A closed motor is cooled by a fan on the rear end of its shaft. The fan draws air through a grille behind it, and the cowl turns that air forwards along the motor. The motor runs at up to 1,500 rpm and may be wired for either direction.

Datum: the shaft's shoulder, z to the rear.
- Shaft end: 18.05 mm across, with a flat 7.5 mm from the centre along its whole length. A circlip sits at z = 24.
- Cowl: 159.6 mm inside; its end wall with the grille is at z = 43.8.
- The motor's end shield stops 4 mm in front of the shoulder.
- The fan mustn't rattle or slip on the shaft, and has to go on by hand press.
- Dust and hose water get in through the grille.

We fit one per motor, 6,000 a year.

Either direction must cool alike, so the nine blades are straight and radial. They stand on the rear of a disc 134 mm across. Air comes in at the middle from the grille and is thrown out to the cowl, with about 13 mm left between disc and cowl.

PP doesn't mind water and is moulded in one shot. The disc is 2.5 mm thick, the blades 2.2 mm at their foot and the hub's wall 3.5 mm, so the fan cools fairly evenly in the mould. The exception is the hub behind the flat, which is 4.9 mm thick, cools last and may sink a little. The blades taper by 0.7 degrees to let go of the mould.

The hub is 24 mm long and fills the space between shoulder and circlip. Its D-shaped bore is 17.8 mm across over the first 8 mm and grips by 0.25 mm there only, which stops rattle on a cold shaft and a warm one. Beyond that it is eased and drafted, so pressing on stays easy and the core pin pulls out. The flat runs through the whole hub and does the driving.

The warm shaft sets the size of that grip. PP grows by about 0.00011 per degree more than steel, so 25 degrees of warming take 18 x 0.00011 x 25 = 0.05 mm. That is the whole grip of an 18 mm bore, and a motor at work warms its shaft by more; the fan could then rattle, though flat and circlip would still hold it. Of the 0.25 mm that the 17.8 mm bore grips by, 60 degrees take 0.12 mm and leave 0.13 mm. Pressing on needs roughly 600 N, which a hand press gives.

CAD program (CadQuery, mm):

```python
"""Fan."""

from math import radians, tan
import cadquery as cq

FAN_FLAT = 7.5
FAN_R = 66
FAN_L = 24
FAN_GRIP = 8
BLADES = 9


def rod(r, z0, z1, taper=0):
    """A round from z0 to z1 that narrows by the taper."""
    r1 = r - abs(z1 - z0) * tan(radians(taper))
    return (
        cq.Workplane("XZ")
        .polyline([(0, z0), (r, z0), (r1, z1), (0, z1)])
        .close()
        .revolve(360, (0, 0, 0), (0, 1, 0))
    )


fan = rod(FAN_R + 1, 0, 2.5, 2).union(rod(12.4, 0, FAN_L, 1))

blade = (
    cq.Workplane("XY", origin=(0, 0, 2))
    .center((10.5 + FAN_R) / 2, 0)
    .rect(FAN_R - 10.5, 2.2)
    .extrude(FAN_L - 3, taper=0.7)
)
for i in range(BLADES):
    fan = fan.union(blade.rotate((0, 0, 0), (0, 0, 1), i * 360 / BLADES))

for r, ease, z0, z1, taper in (8.9, 0, 0, FAN_GRIP, 0), (9.2, 0.2, FAN_L, FAN_GRIP, 0.55):  # tight at its foot, even when warm, eased beyond; the flat runs through both
    flat = FAN_FLAT + ease
    flat_end = flat - abs(z1 - z0) * tan(radians(taper))
    keep = (
        cq.Workplane("XZ")
        .polyline([(-10, z0), (flat, z0), (flat_end, z1), (-10, z1)])
        .close()
        .extrude(10, both=True)
    )
    fan = fan.cut(rod(r, z0, z1, taper).intersect(keep))

result = fan
```
